- Holds up the rear end of a battery tray in a vehicle hull, and anchors the two rear bolts of the battery clamps.
- Datum: the centre of a 40 mm wide floor member that runs across the hull. The foot stands on its top face; the tray's underside is 60 mm above that.
- Two M8 clamp bolts come down through the tray, 50 mm to each side of the middle and 19 mm behind the datum. There is no reach from below.
- Room: 45 mm behind the datum, to a sloping end plate; 150 mm to each side, to the gearboxes.
- Load: half of 51 kg of batteries, 0.75 kN in a 3 g bump; each bolt pulls up with about 0.6 kN.
- Damp, some road dirt. 60 a year.

A 60 mm gap and two blind bolts suggest a piece of box tube. I use 200 mm of 60 x 60 x 4 mm S235: it fills the height by itself, and its top wall takes M8 rivet nuts, which are set from above. The nuts go in 11 mm holes, 100 mm apart, through the top wall only.

The bolts lie 19 mm behind the floor member's centre. With the tube centred on that member, the holes' edges would reach 24.5 mm from the tube's middle, past the flat and into its 6 mm corner. So the tube sits 10 mm further back, and the holes come 9 mm off its centre line. It still ends 5 mm short of the end plate.

The 200 mm length leaves 50 mm of tube beyond each bolt and spreads the load along the floor member. The loads are small for this section. Sawing and drilling are all it needs before welding.

CAD program (OpenSCAD, mm):

```openscad
/* Tray foot. The origin is the tube's middle, 10 mm behind the floor member's centre and 30 mm above its top face; x runs across the hull, y to the rear, z up.

BATTERY_FRONT and TRAY_FOOT_Y are measured from the middle of the vehicle's length; the floor member's centre lies at 680 there.
*/

$fn = 96;
eps = 0.01;

SIDES = [-1, 1];
RIVET_NUT_HOLE = 11;  // M8

CROSS_TUBE = [60, 60, 4, 6];  // w, h, wall, r
BATTERY = [224, 120, 175];
BATTERY_COUNT = 4;
BATTERY_FRONT = 212;
BUFFER_D = 14;
TRAY_FOOT = 200;  // length
TRAY_FOOT_Y = 690;
CLAMP_X = 50;
CLAMP_SPAN = BATTERY_COUNT * BATTERY[1] + BUFFER_D;
CLAMP_MIDDLE = BATTERY_FRONT + BATTERY_COUNT * BATTERY[1] / 2;

bolt_y = CLAMP_MIDDLE + CLAMP_SPAN / 2 - TRAY_FOOT_Y;

module rounded_rectangle(w, h, r) {
    offset(r = r)
        square([w - 2 * r, h - 2 * r], center = true);
}

// A length of hollow section along x.
module tube(section, length) {
    w = section[0];
    h = section[1];
    wall = section[2];
    r = section[3];
    rotate([90, 0, 90])
        linear_extrude(height = length, center = true)
            difference() {
                rounded_rectangle(w, h, r);
                rounded_rectangle(w - 2 * wall, h - 2 * wall, r - wall);
            }
}

difference() {
    tube(CROSS_TUBE, TRAY_FOOT);
    for (side = SIDES)
        translate([side * CLAMP_X, bolt_y, CROSS_TUBE[1] / 2 - CROSS_TUBE[2] - eps])
            cylinder(d = RIVET_NUT_HOLE, h = CROSS_TUBE[2] + 2 * eps);
}
```
